- Couples a pneumatic cylinder's rod to the toggle link of a clamp.
- Datum: the axis of the 10 mm cross pin, z along the rod.
- Pin: hardened, 35 mm long, must sit tight in this part. A roller on each end runs in the housing and takes the side force.
- Link: 10 mm wide, eye 18 mm round on the pin; swings from 2° below horizontal, at the front, to nearly upright.
- Rod: M10 × 1.5 thread, 14 mm long, shoulder at z = −40.
- Stop: a 14 mm collar meets this part's top at z = 9.
- Sensor cam: seats on the rear face, 9 mm behind the axis, with an M4 screw at z = −15.5.
- Housing cavity: 22 mm wide; low in the stroke its front wall stands 9.2 mm before the axis.
- Load: 1,200 N from the rod; 5.3 kN from the link, carried by the rollers.
- 120 a year, greased, closed housing.

The link needs a fork, and the cavity sets its width: 21.6 mm leaves 0.2 mm each side. A 10.4 mm slot takes the link and leaves two cheeks of 5.6 mm. The slot runs through from front to back and is open at the top, because the link swings from the front to nearly upright.

The fork is milled from 42CrMo4 and blackened. It is bought quenched and tempered, for the press fit, and needs no further hardening, since nothing turns in it: the pin is pressed into a 9.97 mm bore, and link and rollers turn on the pin. Beside the bore the cheeks have (18 − 10) × 5.6 × 2 = 90 mm², so the rod's force gives 13 MPa.

The top is the clamp's end stop. The slot and the 6 mm corner radii leave only about 19 mm² under the collar. It takes the rod's push and 170 N more from the locked link, which leans 2° and lifts the pin: some 72 MPa, which plain steel would bear. The strong steel is for the pressed pin: its 0.04 mm of interference puts some 550 MPa round the bore, where the wall is down to 4 mm.

The M10 thread is 16.5 mm deep. Its drill ends about 2 mm below the M4 hole for the cam, so the two don't meet. That takes a flat-ended drill: a 118° point would reach 2.5 mm further, up to the M4's core hole.

The model, in build123d:

```python
"""Rod end. Fork on the piston rod."""

from build123d import *

X, Y, Z = Vector(1, 0, 0), Vector(0, 1, 0), Vector(0, 0, 1)
THREAD_PITCH = {4: 0.7, 5: 0.8, 6: 1, 8: 1.25, 10: 1.5, 12: 1.5, 16: 1.5}
LEAD_IN = 0.5
CHEEK = 10.8
FORK_SLOT = 5.2
PIVOT_SEAT = 9.97
EYE = 9
ROD_END_LENGTH = 40
ROD_SOCKET = 16.5
CAM_SCREW_Z = -15.5
PLANES = {"X": Plane.YZ, "Y": Plane.XZ, "Z": Plane.XY}
FROM_BASE = (Align.CENTER, Align.CENTER, Align.MIN)
CUT = Mode.SUBTRACT


def outline(plane, corners):
    with BuildSketch(plane) as sketch:
        Polygon(*[c[:2] for c in corners], align=None)
        for a, b, radius in (c for c in corners if len(c) == 3 and c[2]):
            fillet(sketch.vertices().sort_by_distance((a, b, 0))[0], radius)
    return sketch.sketch


def prism(axis, corners, start, end, mode=Mode.ADD):
    plane = PLANES[axis].offset(-end if axis == "Y" else start)
    extrude(outline(plane, corners), amount=end - start, dir=plane.z_dir, mode=mode)


def box(a0, a1, b0, b1, radius=0):
    return [(a0, b0, radius), (a1, b0, radius), (a1, b1, radius), (a0, b1, radius)]


def drilled(mouths, way, d, depth):
    with Locations(*[Plane(m, z_dir=way) for m in mouths]):
        Cylinder(d / 2, depth, align=FROM_BASE, mode=CUT)


def tapped(mouths, way, size, depth, blind=True):
    drilled(mouths, way, size, depth)
    if blind:
        drilled(mouths, way, round(size - THREAD_PITCH[size] + 0.01, 1), depth + 2.5 * THREAD_PITCH[size])


def reamed(mouths, way, d, depth):
    """A reamed hole with a lead-in chamfer."""
    drilled(mouths, way, d, depth)
    with Locations(*[Plane(m, z_dir=way) for m in mouths]):
        Cone(d / 2 + LEAD_IN, d / 2, LEAD_IN, align=FROM_BASE, mode=CUT)


with BuildPart() as fork:
    prism("Y", [(-EYE, -ROD_END_LENGTH, 2.5), (EYE, -ROD_END_LENGTH, 2.5), (EYE, EYE, 6), (-EYE, EYE, 6)], -CHEEK, CHEEK)
    prism("X", box(-FORK_SLOT, FORK_SLOT, -EYE - 2, EYE), -EYE, EYE, CUT)
    reamed([(0, CHEEK, 0)], -Y, PIVOT_SEAT, 2 * CHEEK)
    tapped([(0, 0, -ROD_END_LENGTH)], Z, 10, ROD_SOCKET)
    tapped([(EYE, 0, CAM_SCREW_Z)], -X, 4, 7.5)

result = fork.part
```
